- Clamps a clear pane against the inside of a machine door.
- Datum: centre of the window, on the inner face of the door's skin.
- Door opening: 243 × 540 mm, corner radius 28 mm. The view must stay free.
- Pane: polycarbonate, 323 × 580 × 5 mm, with 9 mm holes round the studs so that it can expand.
- Studs: six M5, at 150 mm to each side and at heights of -223, 0 and +223 mm. They stand 12 mm from the skin. Nuts are 4.7 mm high and must engage fully.
- A latch nut begins 176 mm to one side of the centre.
- Load: a hand pressing on the window from outside, 150 N. Outward forces go into the door's skin.
- Water mist inside, at 20 to 25 °C.
- 80 a year.

The pane already bears on the door when pushed outward, so this part only holds it back against a hand: 150 N over six studs is 25 N each.

Steel sheet of 1.9 mm suits the studs. Pane, frame and nut add up to 5 + 1.9 + 4.7 = 11.6 mm, inside the 12 mm available.

The outline follows the pane at 323 × 580 mm and stays 14 mm clear of the latch nut. The opening copies the door's, 243 × 540 mm with 28 mm corners, so nothing narrows the view. This leaves sides 40 mm wide, which carry the studs, and strips of 20 mm at top and bottom. Those strips have no studs and rely on the pane's stiffness.

Holes of 5.5 mm locate the frame on its studs and cover most of the pane's larger holes, so the nuts press on steel and not on plastic.

It is one flat laser cut, powder coated against the mist.

CAD program (CadQuery, mm):

```python
"""Window frame. z = 0 is the face that lies on the pane, 5 mm inward from the door's skin; z points into the machine."""

import cadquery as cq

SHEET = 1.9
WINDOW_W = 243
WINDOW_H = 540
WINDOW_R = 28
WINDOW_LAP = 40
WINDOW_STUDS = (300, 223, 2, 3)
CLEAR = {3: 3.2, 4: 4.5, 5: 5.5, 6: 6.6, 8: 9, 10: 11, 12: 13.5, 16: 17.5}


def slab(w, h, z0, z1, r):
    """A rectangle with corners of radius r, extruded from z0 to z1."""
    return (
        cq.Workplane("XY", origin=(0, 0, z0))
        .rect(w, h)
        .extrude(z1 - z0)
        .edges("|Z")
        .fillet(r)
    )


def window_blank(t, holes):
    return (
        slab(WINDOW_W + 2 * WINDOW_LAP, WINDOW_H + WINDOW_LAP, 0, t, WINDOW_R)
        .faces(">Z")
        .workplane(origin=(0, 0, 0))
        .rarray(*WINDOW_STUDS)
        .hole(holes)
    )


result = window_blank(SHEET, CLEAR[5]).cut(
    slab(WINDOW_W, WINDOW_H, 0, SHEET, WINDOW_R)
)
```
